- Front trim of a robotic mower: it gives the nose its face and takes scuffs from hedges and walls. No air has to pass.
- Datum: ground under mid-axle; y aft (the nose is at negative y), z up; mm.
- It lies on the hood's curved nose. On the centre line the skin is at y −366.5 at z 100, −362 at z 128 and −356 at z 148; 60 to either side it lies about 6 further back.
- Two Ø6.7 holes in the hood at x ±37.6, z 114. Screws of 2.9 × 6.5 come from inside, each with a washer of 3.2 × 9 × 0.8, whose seat on the hood is at y −357.5.
- Below, the bumper's top rises aft at 5°. Under the hood's skin it is at z 98.3 on the centre line and at z 98.9 where x is ±66.
- Outdoor sun, rain and washing.
- Yearly need: 8,000.

With no air to pass, the grille can be a closed plate, which keeps grass out and stays stiff. I mould it in ASA, drawn straight forward, so ribs, spigots and frame all release in one direction.

It follows the hood's nose and stands 5.2 mm proud with a bevelled edge. Inside a 9 mm frame, open at the bottom, the face is sunk by 2.1 mm. Eleven upright ribs, 3 mm wide at a pitch of 9.4 mm, rise from it to 0.4 mm below the frame, so the frame takes the first scuff.

The back is relieved by 1.1 mm except along its sides and top. The piece therefore rests on the hood along those edges and does not rock on the middle. Two 6.1 mm spigots enter the hood's holes and take the screws from behind, whose washers bear on the hood round the holes. The edges are drawn 0.1 mm off the hood, and the spigots end at y −357.85, 0.35 mm short of the washers. The screws therefore draw the edges onto the hood while the spigots still have over 0.2 mm to spare. Spigots only 0.05 mm short would meet the washers first and leave the piece about 0.05 mm loose. The lower edge is cut at z 99.2, about 1 mm above the bumper in the middle and 0.3 mm at the back of the corners.

The model, in FreeCAD:

```python
"""Grille."""

import math
import FreeCAD as App
import Part
from FreeCAD import Vector

FORE = Vector(0, -1, 0)
CROWN = [(-370, 60, 38, 0), (-366.5, 100, 38, 0), (-362, 128, 38, -2), (-356, 148, 34, -8), (-347, 162, 27, -11), (-328, 175, 16, -13), (-295, 187.5, 5, -11),
         (-240, 206, 0, -8), (-189, 219.5, 0, -7), (-122, 232, 0, -5), (-52, 239.5, 0, -4), (0, 241, 0, -3), (28, 238.5, 0, -3), (55, 229.5, -1, -2), (81, 213, -1, -1),
         (99.5, 192, -1, 0), (111, 168, 0, 0), (116.5, 146, 0, 0), (118.5, 120, 0, 0), (120.5, 60, 0, 0)]
CROWN_SPAN = 150
SMALL_PILOT = 2.3
SMALL_BOSS = 6.4
GRILLE_FRONT = [(67, 85), (63.5, 125), (59, 160)]
GRILLE_H, GRILLE_BEVEL, GRILLE_FRAME, GRILLE_R, GRILLE_SUNK, GRILLE_HOLLOW = 5.2, 3, 9, 16, 2.1, 1.1
GRILLE_RIBS, GRILLE_PITCH, GRILLE_RIB_W, GRILLE_FOOT = 11, 9.4, 3, 99.2
GRILLE_SCREW = (4 * GRILLE_PITCH, -357.5, 114)  # x, the seat inside the hood, z


def tan(angle):
    return math.tan(math.radians(angle))


def both(shape):
    """A shape on the left, and its mirror image on the right."""
    return [shape, shape.mirror(Vector(0, 0, 0), Vector(1, 0, 0))]


def block(x0, x1, y0, y1, z0, z1):
    return Part.makeBox(x1 - x0, y1 - y0, z1 - z0, Vector(x0, y0, z0))


def peg(at, way, d, length, draft):
    """A round boss or core pin, d across where it starts; it narrows by its draft, or widens if that is negative."""
    return Part.makeCone(d / 2, d / 2 - length * tan(draft), length, Vector(*at), way)


def spline(points, parameters):
    curve = Part.BSplineCurve()
    curve.interpolate(Points=points, Parameters=parameters)
    return curve


def closed(curve, *corners):
    """The curve, closed by straight lines through the corners."""
    path = [curve.value(curve.LastParameter), *corners, curve.value(curve.FirstParameter)]
    return Part.Wire([curve.toShape(), *Part.makePolygon(path).Edges])


def steps(points):
    lengths = [0.0]
    for a, b in zip(points, points[1:]):
        lengths.append(lengths[-1] + math.dist(a, b))
    return lengths


def inset(points, by, parameters):
    """The points of a plane curve, moved to its left."""
    curve = spline([Vector(u, v, 0) for u, v in points], parameters)
    ways = [curve.tangent(t)[0] for t in parameters]
    return [(u - by * way.y, v + by * way.x) for (u, v), way in zip(points, ways)]


def crown(w):
    """All that lies w or more under the hood's top skin."""
    parameters, sections = steps([row[:2] for row in CROWN]), []
    for x in (-205, 0, 205):
        k = (x / CROWN_SPAN) ** 2
        points = inset([(y + k * dy, z + k * dz) for y, z, dy, dz in CROWN], -w, parameters)
        line = spline([Vector(x, y, z) for y, z in points], parameters)
        sections.append(closed(line, Vector(x, points[-1][0], 20 + w), Vector(x, points[0][0], 20 + w)))
    return Part.makeLoft(sections, True, False, False, 8)


def on_skin(point, way, skin):
    """Where a line through the point meets the skin; way points outward."""
    hits = Part.Line(point, point + way).intersectCS(skin)[0]
    return max((Vector(hit.X, hit.Y, hit.Z) for hit in hits), key=lambda hit: hit.dot(way))


def corner(side, v, inward, radius):
    """A round corner from the side to the level line at v, and the side's parameter where it starts."""
    low, high = side.FirstParameter, side.LastParameter
    for _ in range(60):
        t = (low + high) / 2
        way = side.tangent(t)[0]
        centre = side.value(t) + Vector(-way.y, way.x, 0) * radius
        if centre.y < v + inward * radius:
            low = t
        else:
            high = t
    start, end = side.value(t), Vector(centre.x, v, 0)
    middle = centre + ((start - centre) + (end - centre)).normalize() * radius
    return t, Part.Arc(start, middle, end).toShape()


def spaced(edge):
    """Evenly spaced points along an edge."""
    return edge.discretize(Number=17 if edge.Length > 30 else 5)


def shield(rows, by, radius):
    """An outline between (half width, v) rows and their mirror image, with round corners, set in by so much; as points along each edge."""
    rows = [(u - by, v + by * ((k == 0) - (k == len(rows) - 1))) for k, (u, v) in enumerate(rows)]
    radius = max(radius - by, 1.5)
    side = Part.BSplineCurve()
    side.interpolate([Vector(u, v, 0) for u, v in rows])
    t0, bottom = corner(side, rows[0][1], 1, radius)
    t1, top = corner(side, rows[-1][1], -1, radius)
    right = [spaced(bottom)[::-1], spaced(side.toShape(t0, t1)), spaced(top)]
    left = [[Vector(-p.x, p.y, 0) for p in reversed(run)] for run in reversed(right)]
    return [*right, spaced(Part.makeLine(right[-1][-1], left[0][0])), *left, spaced(Part.makeLine(left[-1][-1], right[0][0]))]


def draped(rows, radius, levels, reach):
    """A plug along y, whose side runs through the outline laid on the crown at each (inset, depth) level."""
    sections = []
    for by, w in ((levels[0][0] - 1, None), *levels, (levels[-1][0] + 1, None)):
        y = -reach[bool(sections)]
        runs = [[Vector(p.x, y, p.y) for p in run] for run in shield(rows, by, radius)]
        if w is not None:
            skin = max(crown(w).Faces, key=lambda face: face.CenterOfMass.z).Surface
            runs = [[on_skin(p, FORE, skin) for p in run] for run in runs]
        edges = []
        for run, following in zip(runs, runs[1:] + runs[:1]):
            points = run[:-1] + following[:1]  # neighbours share their end points
            edges.append(spline(points, [float(k) for k in range(len(points))]).toShape())
        sections.append(Part.Wire(edges))
    return Part.makeLoft(sections, True, True)


x, seat, z = GRILLE_SCREW
reach = (320, 390)
field = [(u - GRILLE_FRAME, v - GRILLE_FRAME * (k == 2)) for k, (u, v) in enumerate(GRILLE_FRONT)]
ribs = [block(k * GRILLE_PITCH - GRILLE_RIB_W / 2, k * GRILLE_PITCH + GRILLE_RIB_W / 2, -400, -300, 70, 170) for k in range(-(GRILLE_RIBS // 2), GRILLE_RIBS // 2 + 1)]
sunk = draped(field, GRILLE_R - GRILLE_FRAME + 2, [(1, -1), (-0.6, -GRILLE_H - 1)], reach).cut(crown(GRILLE_SUNK - GRILLE_H))
hollow = draped(GRILLE_FRONT, GRILLE_R, [(2.4, 1), (4, -GRILLE_H)], reach).common(crown(-GRILLE_HOLLOW))

grille = draped(GRILLE_FRONT, GRILLE_R, [(-0.5, 1), (GRILLE_BEVEL, -GRILLE_H - 1)], reach).common(crown(-GRILLE_H))
grille = grille.cut(sunk.cut(crown(0.4 - GRILLE_H).common(Part.makeCompound(ribs)).Solids))
grille = grille.cut(hollow)
grille = grille.cut([crown(-0.1), block(-100, 100, -400, -300, 0, GRILLE_FOOT)])
# the spigots end short of the washers, so that the screws draw the edges onto the hood
grille = grille.fuse(both(peg((x, seat - 0.35, z), FORE, SMALL_BOSS - 0.3, 12, -1).common(crown(-2)))).removeSplitter()
grille = grille.cut(both(peg((x, seat, z), FORE, SMALL_PILOT, 6.2, 0.5)))

result = grille
Part.show(result)
```
